- When a spraying drone is packed for the van, this piece holds a neighbouring arm, folded in by hand. It must let go by hand too, without tools.
- Datum: the first of two M3 screws, 13 mm apart in line, through a level shelf. The shelf is 3.5 mm thick at the first screw, 3.7 at the second and 4 at its edge, which lies up to 28 mm from the datum.
- The arm to be held is a 30 mm carbon tube. Its axis is level with the shelf's middle, square to the line of the screws and 73.7 mm from the datum. It arrives from the far side.
- Along the tube there is room for 25 mm to one side of the screw line and 58 mm to the other.
- The arm's outer part weighs about 1 kg; van journeys, dust, 0 to 40 °C.
- 12,000 a year.

A snap grip that opens at every job needs a springy material, and the shape is one profile pulled through its width. Moulded PA6-GF30 gives both in one piece.

The far end is a C with a 15 mm inner radius and a 1.6 mm wall. Its mouth is 24.3 mm between the rounded lips, so the 30 mm tube must spread it by 5.7 mm to pass. Flared lips guide the tube in. The jaws are 36 mm wide, 18 mm to each side of the screw line, inside the 25 mm available.

The near end is a fork, 20 mm wide, that straddles the shelf. Its prongs stand 3.76 mm apart: free at the screws, and sprung slightly over the 4 mm edge. Two screws stop it from turning. A cross web at 33 mm, just past the shelf's edge, ties the prongs together where they begin to spread to meet the C.

The faces that run along the width have 0.7° of draft from the middle outward, so the C's wall thins from 1.6 mm there to 1.2 mm at its edges.

CAD program (CadQuery, mm):

```python
"""Arm clip."""

from math import cos, hypot, radians, sin, sqrt, tan
import cadquery as cq

CLEAR = {3: 3.4, 4: 4.5, 5: 5.5, 6: 6.6}
FOLD_R, PIVOT_Y, FOLD = 320, 29, 114
TUBE_D = 30
SHELF, CLIP_AT, CLIP_PITCH, FORK_W, CLIP_W, CLIP_WALL, CLIP_MOUTH, CLIP_WEB, CLIP_DRAFT = 4, (-24, -34), 13, 20, 36, 1.6, 23.5, 33, 0.7
CLIP_ANGLE = FOLD - 150  # square to the neighbour's folded tube
CLIP_REACH = (FOLD_R * sin(radians(FOLD)) - PIVOT_Y * cos(radians(FOLD)) + PIVOT_Y
              - (FOLD_R + CLIP_AT[0]) * cos(radians(CLIP_ANGLE)) - CLIP_AT[1] * sin(radians(CLIP_ANGLE)))


def clip_profile():
    """A fork that straddles the shelf, and a springy C with a lead-in."""
    r, fork, wall = TUBE_D / 2, SHELF / 2 - 0.12, CLIP_WALL
    lip, back = CLIP_REACH + sqrt(r * r - CLIP_MOUTH ** 2 / 4), CLIP_REACH - r + 3
    lead_in = [(lip, CLIP_MOUTH / 2), (lip + 6, r + 1.5), (lip + 6, r + 3.5), (lip - 1, CLIP_MOUTH / 2 + 1.25)]
    prong = [(-5, fork), (30, fork), (back + 1, 8.5)]
    sketch = (
        cq.Sketch()
        .push([(CLIP_REACH, 0)]).circle(r + wall).reset()
        .push([(lip + r, 0)]).rect(2 * r, 4 * r, mode="s").reset()
    )
    for side in (1, -1):
        for corners in (lead_in, prong + [(x, y + wall) for x, y in prong[::-1]]):
            points = [(x, side * y) for x, y in corners][::side]
            sketch = sketch.polygon(points + points[:1])
    sketch = (
        sketch
        .push([(CLIP_REACH, 0)]).circle(r, mode="s").reset()
        .push([(CLIP_WEB, 0)]).rect(wall, SHELF + 2 * wall).reset()
        .clean()
    )
    sketch = (
        sketch.vertices()
        .filter(lambda v: CLIP_WEB - wall < v.X < back + 1 and 1 < abs(v.Y) < r)
        .fillet(wall / 2).reset()
    )
    sketch = (
        sketch.vertices()
        .filter(lambda v: abs(abs(v.Y) - CLIP_MOUTH / 2) < 0.01)
        .fillet(1.5).reset()
    )
    sketch = (
        sketch.vertices()
        .filter(lambda v: v.X > CLIP_REACH and abs(hypot(v.X - CLIP_REACH, v.Y) - r - wall) < 0.01)
        .fillet(wall / 2).reset()
    )
    return sketch.faces().val().outerWire()


def pocket_profile():
    """The opening between the web, the prongs and the back of the C."""
    r, fork, wall = TUBE_D / 2, SHELF / 2 - 0.12, CLIP_WALL
    web, back = CLIP_WEB + wall / 2, CLIP_REACH - r + 3
    y = fork + (web - 30) * (8.5 - fork) / (back + 1 - 30)
    return (
        cq.Sketch()
        .polygon([(web, -y), (back + 1, -8.5), (back + 1, 8.5), (web, y), (web, -y)])
        .push([(CLIP_REACH, 0)]).circle(r + wall, mode="s").reset()
        .vertices().fillet(wall / 2).reset()
    )


jaw = CLIP_REACH - TUBE_D / 2 - CLIP_WALL

outline = clip_profile()
far = outline.offset2D(-CLIP_W / 2 * tan(radians(CLIP_DRAFT)), "intersection")[0]
far = far.moved(cq.Location((0, 0, CLIP_W / 2)))
half = cq.Workplane(obj=cq.Solid.makeLoft([outline, far], True)).rotate((0, 0, 0), (1, 0, 0), 90)

pocket = cq.Workplane("XZ").placeSketch(pocket_profile()).extrude(CLIP_W / 2, taper=-CLIP_DRAFT)

# the jaws are wider than the fork
trim = (
    cq.Workplane("XY")
    .polyline([(-10, -FORK_W / 2), (-10, -CLIP_W), (jaw, -CLIP_W), (jaw, -CLIP_W / 2), (CLIP_WEB + CLIP_WALL, -FORK_W / 2)])
    .close()
    .extrude(TUBE_D, both=True)
)
holes = (
    cq.Workplane("XY")
    .pushPoints([(0, 0), (CLIP_PITCH, 0)])
    .circle(CLEAR[3] / 2)
    .extrude(TUBE_D, both=True)
)

half = half.cut(pocket).cut(trim)
result = half.union(half.mirror("XZ")).cut(holes)
```
